In a small four-wheeled robot, each axle housing is screwed through the welded tub's wall into a frame rail, and this part fills the gap between wall and rail, which is nominally 1 mm but varies from 0.5 to 1.5 mm with the welding. Measured from the axle's centre, the housing's 44 mm spigot passes through, four M5 screws sit on a 56 mm circle at 45° to the vertical, the tub's floor is 34 mm below and the wall's top edge 79 mm above. The joint carries up to 12 N·m of tipping moment from the wheel, the part is dropped in from above before the housing goes in, and 240 are needed a year.

The gap differs from tub to tub, so the part must be cheap to make in several thicknesses. I laser-cut it from 5052 sheet: 1 mm is the normal size, and the same outline is cut from 0.5 to 1.5 mm stock.

It is a plain plate, 56 mm wide and 109 mm tall. The lower edge lies 34 mm below the axle's centre, so the plate stands on the tub's floor and its holes line up while the housing is fitted. The top ends 75 mm above the centre, 4 mm short of the wall's edge.

The middle hole is 45.5 mm, which leaves 0.75 mm round the spigot. The screw holes are 6.6 mm for M5, so the plate never locates the housing. The 12 N·m is a pull of about 300 N across screw rows 40 mm apart, and the plate only sees it as clamping pressure. It is tumbled, because a burr would spoil the thickness.

The model, in CadQuery:

```python
"""Axle shim. The origin is the axle's centre, on one face of the plate; x is upward."""

import cadquery as cq

CLEAR = {3: 3.4, 4: 4.5, 5: 5.5, 6: 6.6}  # ISO 273 medium
TYRE_D = 200
AXLE_Z = TYRE_D / 2
AXLE_HOUSING_D = 44
AXLE_CIRCLE = 56
TUB_T = 2
TUB_Z = 64
FLOOR_Z = TUB_Z + TUB_T
SHIM_W, SHIM_T = 56, 1  # cut from 0.5 to 1.5 sheet, to suit the welded tub
RAIL_HIGH = 72

low, high = FLOOR_Z - AXLE_Z, RAIL_HIGH + 3
shim = (
    cq.Workplane("XY", origin=(low, 0, 0))
    .box(high - low, SHIM_W, SHIM_T, centered=(False, True, False))
    .edges("|Z")
    .fillet(4)
    .faces(">Z")
    .workplane(origin=(0, 0, 0))
    .hole(AXLE_HOUSING_D + 1.5)
    .faces(">Z")
    .workplane(origin=(0, 0, 0))
    .polarArray(AXLE_CIRCLE / 2, 45, 360, 4)
    .hole(CLEAR[6])
)

result = shim
```
